A powered door hangs on a ball carriage at each side, and this part ties the carriage to its drive belt, which runs upright 41 mm further inboard. From the carriage's centre, the carriage has M3 threads at (±10, ±10), a mounting block of 28 × 60 mm lies on the other side of the part and shares those screws, and the belt's toothed clamp, 30 wide and 18 mm high, sits 55.5 mm lower with M3 screws 10 mm to either side of the belt; an inductive end switch at each end of the door's travel, 8 mm across with 2 mm range, looks from the carriage's side at a point 22 mm inboard and 54.5 mm down with the door shut, 56.5 mm down with it open. If a guest leans on the door the belt pulls with 107 N; the right and left sides mirror each other, and 2,000 a year are needed.

All the neighbours lie against one plane, so a flat plate does it: 1.9 mm S235, laser-cut and zinc-plated. Being flat, it fits the other side when turned over; only the clinch nuts are pressed in from the opposite face.

It is an L. The upright part is as wide as the block, 28 mm, and has four 3.4 mm holes. The foot, 24 mm high, reaches under the whole clamp and takes two M3 clinch nuts. The belt's pull of 107 N, 41 mm off the carriage, bends the upright part in its own plane with 4.4 N m, which is 4,400 / 155 mm³ = 28 MPa across the lower pair of holes.

Steel also lets the foot serve as the end switches' flag. It covers each switch's 8 mm face with room on every side, so no separate flag is needed.

The part in CadQuery (millimetres):

```python
"""Belt plate, the right one, drawn flat about the carriage's middle: y is up in the robot, and the carriage lies against z = 0. It reaches down and inward to the belt, and is the end switches' flag."""

import cadquery as cq

SHEET = 1.9
CLEAR = {3: 3.4, 4: 4.5, 5: 5.5, 6: 6.6}
CLINCH_HOLE = {3: 4.2, 4: 5.4, 5: 6.4}
POST_X = 176
CARRIAGE_Z = 670
CARRIAGE_HOLES = [(-10, -10), (10, -10), (-10, 10), (10, 10)]
BLOCK = (28, 60, 23)
BELT_X = 135
BELT_PITCH = 3
SHAFT_Z = 310
CLAMP_Z = SHAFT_Z + 101.5 * BELT_PITCH


def figure(points, t):
    """A sheet of thickness t through corners (u, v, radius), its underside at z = 0."""
    sheet = cq.Workplane("XY").polyline([p[:2] for p in points]).close().extrude(t)
    for u, v, radius in points:
        corner = cq.selectors.NearestToPointSelector((u, v, t / 2))
        sheet = sheet.edges("|Z").edges(corner).fillet(radius)
    return sheet


half, belt, drop = BLOCK[0] / 2, BELT_X - POST_X, CLAMP_Z - CARRIAGE_Z
plate = figure(
    [
        (half, 30, 3),
        (-half, 30, 3),
        (-half, drop + 12, 4),
        (belt - 15, drop + 12, 3),
        (belt - 15, drop - 12, 3),
        (half, drop - 12, 20),
    ],
    SHEET,
)
plate = (
    plate.faces(">Z")
    .workplane(origin=(0, 0, 0))
    .pushPoints(CARRIAGE_HOLES)
    .hole(CLEAR[3])
)
plate = (
    plate.faces(">Z")
    .workplane(origin=(0, 0, 0))
    .pushPoints([(belt - 10, drop), (belt + 10, drop)])
    .hole(CLINCH_HOLE[3])
)

result = plate
```
